- Job: carry a control transformer on a cabinet plate and take its earth wire.
- Datum: centre of the core's underside; x along the stack, y across it.
- Core: 58 mm in x, 96 mm in y, lower long edges rounded to 1.5 mm. It may be held only by its two y faces.
- Cabinet: four M5 screws at x ±38, y ±36.5, driven from above.
- Earth: an M4 weld stud with a 5.5 mm flange, 9 mm washers and a nut, facing rearward (+y), with its axis 9.5 mm above the datum.
- Coil ends overhang in x to ±47 mm, 16 mm above the datum, and need cooling air.
- Load: 3.7 kg with its centre about 45 mm up, 5 g in any direction.
- Indoors, dry. The core is impregnated with varnish after it is joined to this part.
- 40,000 a year.

The plate has to hold a heavy block by its edges and offer an upright face for the stud. One strip of 1.5 mm S235 from a progressive die does both.

Two lips, 58 mm long, rise 96.8 mm apart, so the core drops in with 0.4 mm a side and can be seam welded along them. The front lip is 5 mm high. The rear one is 20 mm, enough for a 9 mm washer round the stud. The inside bend radius equals the thickness, and 2 mm reliefs end each bend cleanly beside the ears.

The ears reach x ±45 and carry 10 x 5.5 mm slots, which forgive errors in the drilling. At 5 g sideways, 182 N x 45/73 puts about 56 N on each of two screws. The bending this causes is to be tested.

The 7 x 46 mm opening in each ear brings the coil ends no air, for the cabinet plate lies flat against it and shuts it; it would serve only over a matching cut-out there. Their air comes in from the sides, through the 16 mm between ear and coil.

CAD program (OpenSCAD, mm):

```openscad
// Base plate. z starts at its underside, so the brief's datum, the core's underside, lies at z = BASE_T.

$fn = 96;

BASE_T = 1.5;
BASE_R = 1.5;
BASE_L = 90;
LIP_H = 5;
LIP_Y = 48.4;
EARTH_LIP_H = 20;
EAR_ROOT = 48.5;
EAR_TIP = 43;
EAR_R = 1.5;
RELIEF_W = 2;
RELIEF_Y = 45.5;
FOOT_X = 38;
FOOT_Y = 36.5;
FOOT_SLOT = [10, 5.5];
VENT_X = 38;
VENT = [7, 46];
VENT_R = 2;
STACK = 58;

// The ear's tip is rounded from its end face round to its sloping edge.
EAR_X = STACK / 2 + RELIEF_W;
EAR_TURN = atan2(BASE_L / 2 - EAR_X, EAR_ROOT - EAR_TIP);
EAR_ARC = arc([BASE_L / 2 - EAR_R, EAR_TIP - EAR_R * tan(EAR_TURN / 2)], EAR_R, EAR_TURN, 0);
EAR = concat([[0, RELIEF_Y], [EAR_X, RELIEF_Y], [EAR_X, EAR_ROOT]], EAR_ARC);

function arc(centre, r, from, to, steps = $fn / 4) =
    [for (i = [0:steps]) let (a = from + (to - from) * i / steps) centre + r * [cos(a), sin(a)]];

// The section of a strip that runs out from the origin and bends up into a lip.
module strip(high) {
    bend = [LIP_Y - BASE_R, BASE_T + BASE_R];
    polygon(concat(
        [[0, 0]],
        arc(bend, BASE_R + BASE_T, -90, 0),
        [[LIP_Y + BASE_T, high], [LIP_Y, high]],
        arc(bend, BASE_R, 0, -90),
        [[0, BASE_T]]
    ));
}

module slot(size) {
    hull()
        for (x = [-1, 1])
            translate([x * (size[0] - size[1]) / 2, 0])
                circle(d = size[1]);
}

module half_plan() {
    difference() {
        polygon(concat(
            [for (p = EAR) [p[0], -p[1]]],
            [for (i = [len(EAR) - 1:-1:0]) EAR[i]]
        ));
        for (y = [-FOOT_Y, FOOT_Y])
            translate([FOOT_X, y])
                slot(FOOT_SLOT);
        translate([VENT_X, 0])
            offset(r = VENT_R)
                square([VENT[0] - 2 * VENT_R, VENT[1] - 2 * VENT_R], center = true);
    }
}

union() {
    linear_extrude(height = BASE_T) {
        half_plan();
        mirror([1, 0]) half_plan();
    }
    rotate([90, 0, 90])
        linear_extrude(height = STACK, center = true) {
            mirror([1, 0]) strip(LIP_H);
            strip(EARTH_LIP_H);
        }
}
```
